A plastic pod on top of a spraying drone holds its satellite receiver and compass. In low flight its front meets twigs first, so it needs a guard. The datum is the pod's flat top, midway between two threaded inserts.

- Fixing points: two M3 inserts, 50 mm apart across the craft. An aerial bracket, 2 mm thick, is held by the same two screws and lies on top of the guard.
- The pod's front face is upright, 15 mm ahead of the inserts. The pod is 55 mm tall and 81 mm wide at its top.
- The guard covers at least the upper half of the face and most of its width, without touching it at rest.
- Knock: 30 N rearward at its lower edge.
- No magnetic material. Outdoors.
- 20 a year.

One fold does it: a top strip, 72 mm wide, under the two screws, and an apron that hangs 36 mm down in front of the pod. The apron's inner face stands 2 mm clear of the pod, so light knocks stay in the metal and a heavy one comes to rest on the plastic.

The sheet is 2 mm 5052-H32, which does not disturb a compass. Two windows, 48 x 8 and 54 x 10 mm, save about 5 g and make the weak section. Beside the upper one two strips of 12 mm remain. There, a knock in the middle gives 30 N x 27 mm / 16 mm³ = 51 MPa, about a quarter of the yield of about 193 MPa. A knock at one end of the lower edge falls almost wholly on one strip: up to 30 N x 27 mm / 8 mm³ = 101 MPa, about half the yield. This sets the upper window's width: at 60 mm it would leave strips of 6 mm, and such a knock would bring one of them to 203 MPa, just over the yield, so the apron could stay bent.

The lower corners are rounded to 6 mm so that twigs slide off. The blank is laser-cut, folded once at 2 mm inside radius and tumbled. It stays bare, since this alloy stands the weather.

CAD program (CadQuery, mm):

```python
"""Yoke. z = 0 is the pod's top, -Y is forward, and the origin lies 36 mm behind the midpoint between the two inserts."""

import cadquery as cq

CLEAR = {3: 3.4, 4: 4.5, 5: 5.5}  # clearance holes, by screw size
PLATE = 2
BEND_R = 2
POD_POSTS = [(x, y) for y in (-36, 36) for x in (-20, 30)]
YOKE_X = (POD_POSTS[0][0] + POD_POSTS[1][0]) / 2
YOKE_W, YOKE_L, YOKE_H, YOKE_FRONT = 72, 28, 36, -54
YOKE_WINDOWS = [(48, 8, -13), (54, 10, -26)]  # width, height, centre; either strip beside the upper one bears a knock alone

back = YOKE_FRONT + YOKE_L
inner = YOKE_FRONT + PLATE / 2
outer = YOKE_FRONT - PLATE / 2

yoke = (
    cq.Workplane("YZ")
    .moveTo(back, 0)
    .lineTo(inner + BEND_R, 0)
    .tangentArcPoint((-BEND_R, -BEND_R))
    .lineTo(inner, -YOKE_H)
    .lineTo(outer, -YOKE_H)
    .lineTo(outer, -BEND_R)
    .tangentArcPoint((BEND_R + PLATE, BEND_R + PLATE))
    .lineTo(back, PLATE)
    .close()
    .extrude(YOKE_W / 2, both=True)
    .edges("|Y and <Z")
    .fillet(6)
)

for w, h, z in YOKE_WINDOWS:
    window = cq.Workplane("XY").box(w, 2 * PLATE, h).edges("|Y").fillet(2)
    yoke = yoke.cut(window.translate((0, YOKE_FRONT, z)))

yoke = (
    yoke.faces(">Z")
    .workplane(origin=(0, 0, PLATE))
    .pushPoints([(x - YOKE_X, y) for x, y in POD_POSTS[:2]])
    .hole(CLEAR[3])
)

result = yoke
```
